- Link between a compression spring and the crank of a snap-action switch drive. It carries the spring's thrust and keeps the spring from buckling.
- Measured from the crank pin's centre, along the spring's axis.
- Crank pin: 4 mm, on a radius of 12 mm round a 15 mm hub. The space along the pin is 2.3 mm, between a shoulder and a fixed track.
- Spring: 12 mm outside, 7.8 mm inside; its end sits 5 mm from the pin.
- At the far end a rocking seat has a stem inside the spring, with a socket for this part to slide in, 4.5 x 2.4 mm at its mouth and narrowing evenly to 4.1 x 2.0 mm at its bottom. Pin to seat pivot: 35.0 mm at dead centre, 43.3 mm at most. From the seat's pivot, the socket runs from 7 to 26 mm.
- Thrust up to 270 N; 20,000 strokes, greased, indoors.
- 60,000 a year, two per switch.

Everything this link does lies in one plane, so it is a flat blank: 1.9 mm DC01 steel, pierced and blanked from strip, then zinc plated. That thickness fits both the 2.3 mm space at the pin and the socket, which still measures 2.06 mm where the tail goes deepest.

- **Eye:** 4.2 mm for the 4 mm pin. Bearing pressure is 270 / (4 x 1.9) = 36 MPa. The steel beside it is 2 mm wide, a little over one thickness, which suits piercing.
- **Rounded end:** it reaches 4.1 mm past the eye's centre and clears the hub by 12 - 4.1 - 7.5 = 0.4 mm at dead centre.
- **Shoulders:** 11.6 mm across, 5 mm from the eye, for the spring to sit on. A 7.3 mm step centres the spring's 7.8 mm bore: across the corners of the 1.9 mm blank it measures sqrt(7.3² + 1.9²) = 7.54 mm, which leaves 0.26 mm of play. A 7.6 mm step would measure 7.83 mm there and not go in.
- **Tail:** 4 mm wide, ending 25 mm from the eye. At dead centre it stops 3 mm short of the socket's bottom; with the spring longest it is still 7.7 mm inside.

The model, in build123d:

```python
"""Spring guide."""

from build123d import *

DRAFT = 0.6
GUIDE_L = 5


def mirrored(corners):
    """A whole outline from the corners of its right half."""
    return corners + [(-x, *rest) for x, *rest in corners[::-1]]


def outline(corners):
    """A face from corners (x, y) or (x, y, radius)."""
    with BuildSketch() as sketch:
        Polygon([c[:2] for c in corners], align=None)
        for x, y, radius in (c for c in corners if len(c) == 3):
            fillet(sketch.vertices().sort_by_distance((x, y, 0))[0], radius)
    return sketch.face()


def pad(shape, z0, z1, mode=Mode.ADD, taper=DRAFT):
    """A pad or pocket from z0 that narrows toward z1 by its draft."""
    face = outline(shape) if isinstance(shape, list) else shape
    solid = Solid.extrude(Pos(Z=z0) * face, (0, 0, z1 - z0))
    walls = [f for f in solid.faces() if abs(f.normal_at().Z) < 0.5]
    add(solid.draft(walls, Plane((0, 0, z0), z_dir=(0, 0, z1 - z0)), taper) if taper else solid, mode=mode)


GUIDE = mirrored([(2, 25, 1), (2, 8.5, 0.6), (3.65, 8.5, 0.6), (3.65, GUIDE_L, 0.2), (5.8, GUIDE_L, 0.6), (5.8, 3, 1), (4.1, 1.5, 1), (4.1, -4.1, 4)])
GUIDE_T, GUIDE_EYE = 1.9, 4.2

with BuildPart() as guide:
    pad(GUIDE, 0, GUIDE_T, taper=0)
    Hole(GUIDE_EYE / 2)

result = guide.part
```
